A mower's floating shell stands on three mounts. In each, a yoke slides in an open pocket of the chassis, which needs a cover. Datum: middle of the pocket's floor, z up, mm.

- Chassis face at z=15.8 round a mouth 60.9 (x) by 62.7 (y). A sponge gasket lies on it, 2 thick, to be set at 1.3. Holes for 4.2 screws at y=±39.
- The yoke's top is at z=16.9. It slides ±10 along y and pushes up with 150 N when the mower is carried. Between x=±18 it is open above z=10.9.
- Two Ø6 springs, 30 long, lie along y in its top at x=±23.5, z=14. The cover takes their end forces, 6.4 N each, through 2.9-wide slots.
- A Ø14.7 post rises through the cover and moves ±10 in x and y.
- A rubber boot round the post has a cuff of 54.4 bore, 5 high.
- The shell is at z=32.8, its edges at z=27.
- Rain, clippings; 45,000 a year.

PC-ABS, injection moulded, parts at the face that lies toward the chassis, so all fingers and lips draw straight out.

The plate is 70 × 93 mm and 3 mm thick, with its underside at z = 17.1: 0.2 mm over the yoke, which keeps it down but lets it slide. Two 1.3 mm high spacers round the screws fix the gasket's squeeze, however hard they are tightened.

The opening is 36.4 mm square, room for the post's 10 mm each way. A 55 mm collar round it slightly stretches the boot's cuff.

Carrying bends the plate between its screws with about 2.3 N m. Collar and edge ribs, 4.7 mm high, stiffen it and hold the stress near 19 MPa. Gaps between the ribs let rain run off.

Four bevelled fingers reach down behind the spring ends. Two lips locate the cap in the mouth; they end at z = 13.3, so the yoke's middle, at z = 10.9, passes under them.

The part in build123d (millimetres):

```python
"""Mount cap. Shuts the pocket on its gasket, holds the yoke down, and carries the boot on a collar."""

from build123d import *

WALL = 3
THIN = 2.5
DRAFT = 1
RIB_DRAFT = 0.6
SIDES = (1, -1)
BIG = (4.2, 3.4, 4.6, 8.6)
GASKET_SET = 1.3
SPACER_D = 7.8
FLOAT = 10
POCKET_DEPTH = 17.1
CAP = (70, 93)
CAP_SCREW_Y = 39
YOKE = (60, 42.4)
SLIDER_BOSS = 14.4
TROUGH = (30, 6.6, 6)
TROUGH_X = 23.5
FINGER = (2.8, 2.2)
BOOT_COLLAR = (27.5, 24.8)


def outline(points, radius=0, grow=0):
    """A sketch through these corners, rounded, and offset outward by grow."""
    with BuildSketch() as sketch:
        with BuildLine():
            Polyline(*points, close=True)
        make_face()
        if radius:
            fillet(sketch.vertices(), radius)
        if grow:
            offset(amount=grow)
    return sketch.sketch


def window(width, length, radius, x=0, y=0):
    with BuildSketch() as sketch:
        with Locations((x, y)):
            RectangleRounded(width, length, radius) if radius else Rectangle(width, length)
    return sketch.sketch


def section(points):
    """A sketch of (radius, z) corners, to revolve about z."""
    return Plane.XZ * outline(points)


def drafted(sketch, wide, narrow, draft=DRAFT):
    """The sketch, extruded from z = wide to z = narrow with draft."""
    face = Pos(0, 0, wide) * sketch.face()
    if face.normal_at().Z * (narrow - wide) < 0:
        face = -face
    return Solid.extrude_taper(face, (0, 0, narrow - wide), draft)


def rib(a, b, root, tip, thickness=2):
    """A drafted rib from a to b in plan, so thick at z = root."""
    way = Vector(*b) - Vector(*a)
    side = Vector(-way.Y, way.X).normalized() * thickness / 2
    return drafted(outline([Vector(*a) - side, Vector(*b) - side, Vector(*b) + side, Vector(*a) + side]), root, tip, RIB_DRAFT)


def hole(d, z0, z1):
    return Solid.make_cylinder(d / 2, abs(z1 - z0), Plane.XY.offset(min(z0, z1)))


def fingers(x, y, turn, root, way):
    """Two bevelled fingers, which slip in behind the ends of a centring spring without squeezing it."""
    tip = root + way * (TROUGH[2] - 0.1)
    with BuildPart() as pair:
        add([drafted(window(*FINGER, 0, s * (TROUGH[0] + FINGER[0]) / 2), root, tip, RIB_DRAFT) for s in SIDES])
        chamfer(pair.edges().filter_by(Axis.Y).filter_by_position(Axis.Z, tip - 0.1, tip + 0.1), 0.7)
    return Location((x, y), turn) * pair.part


def cap_holes():
    return [(0, s * CAP_SCREW_Y) for s in SIDES]


under, top, (collar, collar_top), (w, l) = POCKET_DEPTH, POCKET_DEPTH + WALL, BOOT_COLLAR, (CAP[0] / 2, CAP[1] / 2)
with BuildPart() as cap:
    with BuildSketch(Plane.XY.offset(under)):
        RectangleRounded(*CAP, 7)
        RectangleRounded(SLIDER_BOSS + 2 * FLOAT + 2, SLIDER_BOSS + 2 * FLOAT + 2, 7, mode=Mode.SUBTRACT)
    extrude(amount=WALL)
    revolve(section([(collar - 2.4, top), (collar, top), (collar - 0.05, collar_top - 0.6), (collar - 0.6, collar_top), (collar - 2.3, collar_top)]), Axis.Z)
    add([fingers(s * TROUGH_X, 0, 90, under, -1) for s in SIDES])
    for s in SIDES:  # the gaps between these ribs let rain run off
        add([rib(a, b, top - 1, collar_top, 2.2) for a, b in (((s * (w - 2), 7 - l), (s * (w - 2), l - 7)), ((7 - w, s * (l - 14)), (w - 7, s * (l - 14))), *[((k * 5.8, s * (l - 14)), (k * 5.8, s * (l - 2))) for k in SIDES])])
        add(drafted(window(34, 2, 0.5, y=s * (YOKE[1] / 2 + FLOAT - 1)), under, under - GASKET_SET - THIN))  # lips locate it in the pocket
    with Locations(*cap_holes()):
        add(hole(SPACER_D, under - GASKET_SET, under))
        add(hole(BIG[2], under - GASKET_SET, top), mode=Mode.SUBTRACT)

result = cap.part
```
